This is the foot of a small classroom robot arm, 300 a year; it holds the servo that turns the arm and screws to a board by three 3 mm screws, heads up to 6 mm, evenly spaced on an 84 mm circle about the turning axis, inside a 120 mm circle. The servo stands shaft up on that axis, with the underside of its ears 16.8 mm above the board, a 22.8 × 12.2 mm case centred 5.3 mm off the shaft and reaching 15.9 mm below the ears, 2 mm ear holes 27.8 mm apart, and a lead whose 7.8 × 2.6 mm plug must get out at the rear. Above it turns a disc of 35 mm radius, underside at 28 mm, with a groove 2 mm deep from 30.6 to 32.8 mm radius; the shaft holds this disc down against 0.7 N m of tilt and 5 N of lift, and stalls at 0.176 N m.

Three screws, a servo and a tilting disc call for a flange with a drum on it. I print it in PLA, flange down. The flange is 4 mm thick, and its three lobes reach 49.5 mm, which leaves 5.5 mm of plastic outside each 4 mm screw hole.

The rim stands at 27.7 mm, so the disc clears it by 0.3 mm and leans on it only under load. A ring 1.6 mm thick rises inside the rim into the disc's groove with 0.2 mm of play, and takes the side loads. Below the ring the 2.4 mm wall leans inwards, so the ring has something to print on.

Layers of 0.28 mm suit both heights: 60 layers reach the ear seats at 16.8 mm and 99 the rim. At stall the ear screws take 0.176 / 0.0278 = 6.3 N each sideways, and of the 0.7 / 0.035 + 5 = 25 N that pulls on the shaft, the nearer one takes 25 × 19.2 / 27.8 = 17 N, in 1.6 mm pilots 7 mm deep. The cable way is 9 × 5.5 mm, with a flat top that bridges.

The model, in CadQuery:

```python
"""Base."""

import math
import cadquery as cq

PLAY = 0.3  # between printed faces that move on each other
SEAT_PLAY = 0.2  # where a piece is located, or bears on a thrust face
EAR_PILOT = 1.6  # for 2 mm tapping screws
EDGE = 0.6
LEAD_IN = 0.3
SERVO_L, SERVO_W = 22.8, 12.2
SERVO_MID = -5.3  # middle of the case, from the output
EAR_PITCH = 27.8
WINDOW_L, WINDOW_W = SERVO_L + 0.5, SERVO_W + 0.5  # standard cut-out for the 9 g servo
HORN_TOP = 15
HORN_T = 1.6
FLANGE_T = 4
LOBES, LOBE_R, LOBE_AT, WAIST_R, WAIST_AT = 3, 25, 24.5, 75, 35.2
DESK_HOLE, DESK_HOLE_AT = 4, 42  # for the user's 3 mm screws, heads to 6 across
DRUM_R, DRUM_FOOT_R, DRUM_FLARE_R, WAIST_BLEND = 35, 39, 100, 8
DRUM_WALL, DRUM_FLOOR = 2.4, 1.6
SEAT_L, SEAT_PILOT_DEPTH = 6, 7
CABLE_WAY_W, CABLE_WAY_H, CABLE_WAY_R = 9, 5.5, 1.5
DISC_Z, DISC_T = 28, 4
RIM_Z = DISC_Z - PLAY  # the arm's weight leans the disc on the drum's greased rim; the tight centre screw doesn't clamp it there
DISC_TOP = DISC_Z + DISC_T
SPIGOT_R, SPIGOT_T, SPIGOT_H = DRUM_R - DRUM_WALL, 1.6, 1.6  # a ring inside the rim runs in a groove under the disc, and takes the side loads
HORN_POCKET_DEPTH = HORN_T + SEAT_PLAY
BASE_SERVO_Z = DISC_TOP - HORN_POCKET_DEPTH + HORN_T - HORN_TOP


def polar(radius, angle):
    return radius * math.cos(math.radians(angle)), radius * math.sin(math.radians(angle))


def belt(*circles):
    """The wire of a belt laid anticlockwise round circles (x, y, r); r < 0 is a hollow."""
    normals = []
    for (x0, y0, r0), (x1, y1, r1) in zip(circles, circles[1:] + circles[:1]):
        lean = math.acos(max(-1, min(1, (r0 - r1) / math.hypot(x1 - x0, y1 - y0))))
        normals.append(math.degrees(math.atan2(y1 - y0, x1 - x0) - lean))
    path = cq.Workplane("XY")
    for k, (x, y, r) in enumerate(circles):
        enter, leave = normals[k - 1], normals[k]
        sweep = (leave - enter) % 360 if r > 0 else -((enter - leave) % 360)
        arc = []
        for share in (0, 0.5, 1):
            dx, dy = polar(r, enter + sweep * share)
            arc.append((x + dx, y + dy))
        path = path.lineTo(*arc[0]) if k else path.moveTo(*arc[0])
        path = path.threePointArc(arc[1], arc[2])
    return path.close().val()


EAR_HOLES = [(SERVO_MID + side * EAR_PITCH / 2, 0) for side in (-1, 1)]

lobe_and_waist = ((LOBE_AT, LOBE_R), (WAIST_AT + WAIST_R, -WAIST_R)) * LOBES
outline = belt(*[(*polar(at, 180 * k / LOBES), r) for k, (at, r) in enumerate(lobe_and_waist)])
seats = [(-x, y) for x, y in EAR_HOLES]

flange = cq.Workplane("XY").add(outline).toPending().extrude(FLANGE_T).faces("|Z").edges().chamfer(EDGE)

drum = (
    cq.Workplane("XZ")
    .moveTo(0, FLANGE_T - 2 * EDGE)
    .lineTo(DRUM_FOOT_R, FLANGE_T - 2 * EDGE)
    .lineTo(DRUM_FOOT_R, FLANGE_T)
    .radiusArc((DRUM_R, RIM_Z), DRUM_FLARE_R)
    .lineTo(0, RIM_Z)
    .close()
    .revolve(360, (0, 0), (0, 1))
    # the waists cut into the flare, and blend with it
    .intersect(cq.Workplane("XY").add(outline).toPending().extrude(RIM_Z))
    .edges()
    .filter(lambda e: e.geomType() == "BSPLINE" and e.Center().z > FLANGE_T)
    .fillet(WAIST_BLEND)
)

spigot = cq.Workplane("XY", origin=(0, 0, RIM_Z)).circle(SPIGOT_R).extrude(SPIGOT_H)
base = flange.union(drum).union(spigot).faces(">Z").edges().chamfer(LEAD_IN)

# the wall leans in under the spigot
hollow = (
    cq.Workplane("XZ")
    .moveTo(0, DRUM_FLOOR)
    .lineTo(SPIGOT_R, DRUM_FLOOR)
    .lineTo(SPIGOT_R, RIM_Z - 3 * SPIGOT_T)
    .lineTo(SPIGOT_R - SPIGOT_T, RIM_Z - SPIGOT_T)
    .lineTo(SPIGOT_R - SPIGOT_T, DISC_TOP)
    .lineTo(0, DISC_TOP)
    .close()
    .revolve(360, (0, 0), (0, 1))
)
base = base.cut(hollow)

# seats for the servo's ears
seat_block = (
    cq.Workplane("XY", origin=(-SERVO_MID, 0, 0))
    .rect(WINDOW_L + 2 * SEAT_L, WINDOW_W + 2 * DRUM_FLOOR)
    .extrude(BASE_SERVO_Z)
    .edges("|Z")
    .fillet(DRUM_FLOOR)
)
window = cq.Workplane("XY", origin=(-SERVO_MID, 0, 0)).rect(WINDOW_L, WINDOW_W).extrude(BASE_SERVO_Z)
window_rim = cq.selectors.BoxSelector(
    (-SERVO_MID - WINDOW_L / 2 - 0.1, -WINDOW_W / 2 - 0.1, BASE_SERVO_Z - 0.1),
    (-SERVO_MID + WINDOW_L / 2 + 0.1, WINDOW_W / 2 + 0.1, BASE_SERVO_Z + 0.1),
    boundingbox=True,
)
base = base.union(seat_block).cut(window).edges(window_rim).chamfer(LEAD_IN)
base = (
    base.copyWorkplane(cq.Workplane("XY", origin=(0, 0, BASE_SERVO_Z)))
    .pushPoints(seats)
    .hole(EAR_PILOT, SEAT_PILOT_DEPTH)
)

# way for the lead and its plug
cable_way = (
    cq.Workplane("YZ")
    .center(0, (CABLE_WAY_H - 1) / 2)
    .rect(CABLE_WAY_W, CABLE_WAY_H + 1)
    .extrude(-DRUM_FOOT_R)
    .edges("|X and >Z")
    .fillet(CABLE_WAY_R)
)
base = base.cut(cable_way)

base = (
    base.copyWorkplane(cq.Workplane("XY", origin=(0, 0, FLANGE_T)))
    .polarArray(DESK_HOLE_AT, 0, 360, LOBES)
    .hole(DESK_HOLE)
    .edges("%CIRCLE")
    .filter(lambda e: math.isclose(e.radius(), DESK_HOLE / 2, abs_tol=0.005))
    .chamfer(LEAD_IN)
)

result = base
```
